This small axle joins two links of a display hand's finger or thumb, and passes a spring's force into the joint as friction. Lengths run in mm from the face of the flat tongue on the screw's side.

- Tongue: 3 thick, with a 4.2 hole, countersunk 0.2 on both sides; it turns on the axle.
- Near cheek: a hexagon hole, 5.7 across flats. The axle must not turn in it but must slide.
- Far cheek: a 4.3 hole, closed by a nut's face at 5.1.
- An M3 screw runs through. A spring of 4.8 outside diameter pushes the axle toward the nut with 39 N.
- The axle must follow up at least 0.5 of wear before it meets the nut.
- A push on the fingertip puts up to 215 N across it.
- 25,000 a year, for five years of daily posing.

At 25,000 a year, a headed pin with a hole suits cold heading, and brass C260 forms well. The blank is headed, pierced and tumbled.

The collar is a hexagon 5.5 mm across flats and 1.2 mm thick. It slides in the near cheek with 0.2 mm of play and cannot turn, so the friction arises on the tongue and the screw is not dragged round.

The spigot is 4.1 mm across and 4.5 mm long. It passes the tongue and reaches 1.5 mm beyond, so both cheeks carry the side load. It stops 0.6 mm short of the nut, which is the follow-up for wear.

A 3.1 mm bore clears the screw and leaves a 0.5 mm wall. With 215 N between supports about 4.35 mm apart, the bending is 234 N mm, or 51 MPa. The screw therefore carries only the spring. Small edge breaks help the spigot to find its hole.

CAD program (build123d, mm):

```python
"""Short pivot bush."""

from collections import namedtuple
from build123d import *

TONGUE_T = 3
AXLE_HOLE = 4.2
AXLE_PLAY = 0.1
AXLE_D = AXLE_HOLE - AXLE_PLAY
BUSH_AF = 5.5
BUSH_BORE = 3.1
BUSH_EDGE = 0.15
FOLLOW_UP = 0.6  # between the spigot's end and the nut: room for scatter and wear
Spring = namedtuple("Spring", "wire outer coils free fitted")  # active coils; the ends are closed and ground, the wire is EN 10270-1 DH, which bears 1100 MPa in torsion
LIGHT_SPRING = Spring(0.8, 4.8, 2, 4.9, 3.7)  # 33 N/mm, 39 N, 1020 MPa
Pivot = namedtuple("Pivot", "spring collar seat screw")  # the collar's thickness; from the middle of the tongue to the nut's face; the screw's length
LIGHT_PIVOT = Pivot(LIGHT_SPRING, 1.2, 3.6, 12)  # middle joints and thumb tip


def turned(points, plane=Plane.XY):
    """The solid that an outline of (radius, height) sweeps round the plane's normal."""
    with BuildPart() as solid:
        with BuildSketch(Plane.XZ):
            Polygon(*points, align=None)
        revolve(axis=Axis.Z)
    return solid.part.moved(plane.location)


def spigot_length(pivot):
    return TONGUE_T / 2 + pivot.seat - FOLLOW_UP


def bush_outline(pivot, collar_r):
    """Radius and height round the outside of a bush, from the spigot's end to the collar's top; the collar's rubbing face lies on the origin."""
    r, end = AXLE_D / 2, -spigot_length(pivot)
    return [(r - BUSH_EDGE, end), (r, end + BUSH_EDGE), (r, -BUSH_EDGE), (r + BUSH_EDGE, 0), (collar_r, 0), (collar_r, pivot.collar)]


pivot = LIGHT_PIVOT

r = BUSH_BORE / 2
with BuildPart() as part:
    with BuildSketch(Plane.XY.offset(-spigot_length(pivot))):
        RegularPolygon(BUSH_AF / 2, 6, major_radius=False)
    extrude(amount=spigot_length(pivot) + pivot.collar)
    add(turned([(r, -spigot_length(pivot)), *bush_outline(pivot, BUSH_AF), (r, pivot.collar)]), mode=Mode.INTERSECT)

result = part.part
```
